In a steering reducer, three planets drive this internal gear, which turns the wheel bracket. Zero is the face of the flange that carries it.

- 105 teeth, module 0.5, 20°.
- Planets: 30 teeth, profile shift +0.2, centres 18.6 mm from the axis. They reach from 0.5 mm upward, past this gear.
- Flange: 65 mm outside, with 3.4 mm screw holes on a 59 mm circle at 30° and every 60°; 3 mm dowels at 60 and 240° stand 5 mm out of it.
- A standing gear begins at 8 mm, and the housing's bore is 66 mm.
- Peak torque 30 N m, both ways, in grease.
- Little backlash, since it shows at the wheel. 300 a year.

The planets' radius is fixed at 18.6 mm, while 105 and 30 plain teeth would mesh at 18.75 mm. The ring's profile is therefore shifted to suit, with 0.015 mm taken off for backlash.

At peak each planet pushes with about 30 / 0.026 / 3 = 385 N. Tempered 42CrMo4 is cut as bought, because quenching would warp so thin a ring. It is turned and parted from tube, drilled, then broached; the bore is open from end to end, so the broach passes.

The ring is 7.5 mm high. That gives 7 mm of mesh and leaves 0.5 mm to the standing gear. With 65 mm outside, 5.7 mm of steel remains behind the tooth roots: enough for six M3 threads, 1.2 mm clear of the roots. Two dowel holes, 5.2 mm deep and 0.02 mm over size, slide onto the flange's pins.

The model, in FreeCAD:

```python
"""Output ring gear."""

import math

import FreeCAD as App
import Part
from FreeCAD import Vector

DRILL_POINT = 140
REAM_STOCK, REAM_RUN = 0.2, 1.0  # a reamed hole is drilled this much smaller and deeper
DOWEL_SLIP = 0.02
EDGE = 0.3


class Gear:
    """Spur teeth, 20 degrees. A ring gear is described by the teeth of its hollow."""

    def __init__(self, module, teeth, shift, outer, inner, backlash):
        self.module = module
        self.teeth = teeth
        self.shift = shift
        self.outer = outer  # radius
        self.inner = inner
        self.backlash = backlash  # off the tooth's thickness; negative widens a ring's gaps


def polar(r, angle):
    return Vector(r * math.cos(math.radians(angle)), r * math.sin(math.radians(angle)), 0)


def circle_of(pcd, angles):
    return [polar(pcd / 2, a) for a in angles]


def evenly(count, start=0):
    return [start + 360 * k / count for k in range(count)]


def involute(angle):
    return math.tan(angle) - angle


PRESSURE = math.radians(20)


def wheel_teeth(module, teeth, shift, backlash):
    return Gear(module, teeth, shift, module * (teeth / 2 + 1 + shift), module * (teeth / 2 - 1.25 + shift), backlash)


def ring_teeth(planet, teeth, orbit):
    """A ring gear, shifted so that it meshes with this planet at this centre distance."""
    m, more = planet.module, teeth - planet.teeth
    working = math.acos(m * more / 2 / orbit * math.cos(PRESSURE))
    shift = planet.shift + more * (involute(working) - involute(PRESSURE)) / (2 * math.tan(PRESSURE))
    return Gear(m, teeth, shift, orbit + planet.outer + m / 4, orbit + planet.inner + 0.4 * m, -planet.backlash)


OUTPUT_RING_Z = 188.5
OUTPUT_TOP = 196
OUTPUT_D = 65
GEAR_PCD = 59
GEAR_SCREW_AT, GEAR_DOWEL_AT = circle_of(GEAR_PCD, evenly(6, 30)), circle_of(GEAR_PCD, evenly(2, 60))
STEER_PLANET = wheel_teeth(0.5, 30, 0.2, 0.015)
STEER_ORBIT = 18.6
OUTPUT_TEETH = ring_teeth(STEER_PLANET, 105, STEER_ORBIT)


def turned(points):
    """A solid of revolution about Z from its half section, given as (radius, z)."""
    corners = [Vector(r, 0, z) for r, z in points]
    face = Part.Face(Part.makePolygon(corners + corners[:1]))
    return face.revolve(Vector(0, 0, 0), Vector(0, 0, 1), 360)


def dowel_hole(d, depth):
    """One hole, with its mouth at the origin and its depth along +z."""
    drill_r = round(d - REAM_STOCK, 1) / 2
    drill_depth = depth + REAM_RUN
    tip = drill_r / math.tan(math.radians(DRILL_POINT / 2))
    return turned([(0, 0), (d / 2, 0), (d / 2, depth), (drill_r, depth), (drill_r, drill_depth), (0, drill_depth + tip)])


def flank(gear, count=5):
    """(radius, half angle in degrees) up one involute flank."""
    pitch_r = gear.module * gear.teeth / 2
    base_r = pitch_r * math.cos(PRESSURE)
    half = (gear.module * (math.pi / 2 + 2 * gear.shift * math.tan(PRESSURE)) - gear.backlash) / (2 * pitch_r) + involute(PRESSURE)
    first, last = (math.sqrt(max((r / base_r) ** 2 - 1, 0)) for r in (gear.inner, gear.outer))
    rolls = [first + (last - first) * k / (count - 1) for k in range(count)]
    return [(base_r * math.hypot(1, t), math.degrees(half - t + math.atan2(t, 1))) for t in rolls]


def spline(points):
    curve = Part.BSplineCurve()
    curve.interpolate(points)
    return curve.toShape()


def teeth(gear, start=0):
    """The outline of a gear with a tooth at angle start."""
    side, step = flank(gear), 360 / gear.teeth
    foot, edges = side[0][1], []
    for a in evenly(gear.teeth, start):
        up, down = [polar(r, a - h) for r, h in side], [polar(r, a + h) for r, h in side[::-1]]
        edges += [spline(up), Part.Arc(up[-1], polar(gear.outer, a), down[0]).toShape(), spline(down)]
        root = [polar(gear.inner, a + turn) for turn in (foot, step / 2, step - foot)]
        edges.append(Part.Arc(*root).toShape())
    return Part.Face(Part.Wire(edges))


height = OUTPUT_TOP - OUTPUT_RING_Z
outer, inner = OUTPUT_D / 2, OUTPUT_TEETH.inner

ring = turned([
    (inner, 0), (outer - EDGE, 0), (outer, EDGE),
    (outer, height - EDGE), (outer - EDGE, height),
    (inner + EDGE, height), (inner, height - EDGE)])

# screw holes
holes = [Part.makeCylinder(3 / 2, height + 2, p - Vector(0, 0, 1)) for p in GEAR_SCREW_AT]
# dowel holes
holes += [dowel_hole(3 + DOWEL_SLIP, 5.2).translated(p) for p in GEAR_DOWEL_AT]
ring = ring.cut(holes)

hollow = Gear(OUTPUT_TEETH.module, OUTPUT_TEETH.teeth, OUTPUT_TEETH.shift,
              OUTPUT_TEETH.outer, OUTPUT_TEETH.inner - 0.05, OUTPUT_TEETH.backlash)
pocket = teeth(hollow).translated(Vector(0, 0, -1)).extrude(Vector(0, 0, height + 2))

result = ring.cut(pocket)
Part.show(result)
```
